- Joins two coaxial aluminium hand knobs on a yacht's wheel, so that they move together along the axis but turn separately and never touch.
- Datum: the small knob's rear plane.
- Small knob: a boss Ø24 reaching forward from the datum, with a groove Ø23.2 from 17 to 20 mm. There is free space round it to Ø60.
- Inside the boss slides a stud's hexagon head, 14 across flats, which must not fall out rearward. Its Ø12 neck runs back along the axis.
- Large knob: front face 3.5 mm behind the datum, bore Ø29. From 18.5 to 19.5 mm behind, the bore opens at 45° to Ø31, and stays so to 23.5 mm.
- Goes together by hand, 100 N at most; must come apart again for service under a firm pull.
- -20 to 60 °C, damp, salt.
- 300 a year, no mould.

Both joints are snaps, so the part is springy acetal, turned from rod and slit.

The front sleeve carries a bead of Ø23.3 that has to pass the Ø24 boss. A closed sleeve would stretch by 0.7 / 23.3 = 3%. Acetal bears that a few times, but the sleeve would grip the boss with over 1.5 kN, and friction alone, at 0.2, would then take 300 N, not 100. Six slits make six fingers, 17 mm long, which bend out 0.35 mm each instead.

The rear nose is Ø28.6 in the Ø29 bore; the 0.4 mm of play allows for heat and damp. It too has six fingers, 17 long and 2 thick, with barbs of Ø30. A 17° lead-in eases them through the bore. Their 45° backs hold on the large knob's ramp yet slip under a hard pull. I estimate 45 N in and 120 N out, to be tested.

Between the two, a flange of Ø35 x 3.2 keeps the aluminium faces apart and leaves 0.3 mm to turn. The floor's Ø12.6 bore passes the stud's neck but not its hexagon, which traps the head in the boss.

CAD program (FreeCAD, mm):

```python
"""Knob bearing. +z points forward; z = 0 is the flange's rear face, 3.2 behind the small knob's rear plane."""

import FreeCAD as App
import Part
from FreeCAD import Vector

EDGE = 0.5
SPINNER_T = 20
SPINNER_BORE = 29
CATCH_L = 5
KNOB_GAP = 3.5
KNOB_BOSS_D = 24
SNAP_D, SNAP_Z, SNAP_W, SNAP_PLAY = 23.2, 17, 3, 0.1  # groove in the boss, for the bearing's bead
GUIDE_D, GUIDE_NOSE_D, GUIDE_NOSE_L, GUIDE_BORE, GUIDE_PLAY = 35, SPINNER_BORE - 0.4, 20, 12.6, 0.3
FINGERS, FINGER_L, FINGER_T, FINGER_GAP = 6, 17, 2, 4  # at both ends, but FINGER_T is the nose's alone; its fingers should click into the spinner, the large knob, with 45 N and out with 120 N
BARB_D, BARB_LEAD_L, BARB_TIP_D = 30, 3, 28.2
GUIDE_T = KNOB_GAP - GUIDE_PLAY
BARB_H = (BARB_D - GUIDE_NOSE_D) / 2
BARB_Z = CATCH_L - SPINNER_T - 2 * GUIDE_PLAY - (BARB_D - SPINNER_BORE) / 2


def cylinder(d, h, z):
    """A cylinder of diameter d round the axis, from z up."""
    return Part.makeCylinder(d / 2, h, Vector(0, 0, z))


top = GUIDE_T + SNAP_Z + SNAP_W - SNAP_PLAY
profile = Part.makePolygon([Vector(d / 2, 0, z) for d, z in [
    (0, -GUIDE_NOSE_L), (BARB_TIP_D, -GUIDE_NOSE_L), (BARB_D, BARB_LEAD_L - GUIDE_NOSE_L), (BARB_D, BARB_Z),
    (GUIDE_NOSE_D, BARB_Z + BARB_H), (GUIDE_NOSE_D, top), (0, top), (0, -GUIDE_NOSE_L)]])
bearing = Part.Face(profile).revolve(Vector(0, 0, 0), Vector(0, 0, 1), 360)
bearing = bearing.fuse(cylinder(GUIDE_D, GUIDE_T, 0))

snap_r = (SNAP_D + SNAP_PLAY) / 2
for tool in (
    cylinder(GUIDE_BORE, GUIDE_NOSE_L + top, -GUIDE_NOSE_L),
    cylinder(SNAP_D + SNAP_PLAY, top, GUIDE_T),
    cylinder(KNOB_BOSS_D + SNAP_PLAY, SNAP_Z + SNAP_PLAY, GUIDE_T),
    Part.makeCone(snap_r, snap_r + EDGE, EDGE, Vector(0, 0, top - EDGE)),
    cylinder(GUIDE_NOSE_D - 2 * FINGER_T, FINGER_L, -GUIDE_NOSE_L),
):
    bearing = bearing.cut(tool)

for z in (-GUIDE_NOSE_L, top - FINGER_L):
    slot = Part.makeBox(2 * FINGER_GAP, FINGER_GAP, FINGER_L,
                        Vector(GUIDE_NOSE_D / 2 - FINGER_GAP, -FINGER_GAP / 2, z))
    for i in range(FINGERS):
        bearing = bearing.cut(slot.rotated(Vector(0, 0, 0), Vector(0, 0, 1), i * 360 / FINGERS))

result = bearing.removeSplitter()
Part.show(result)
```
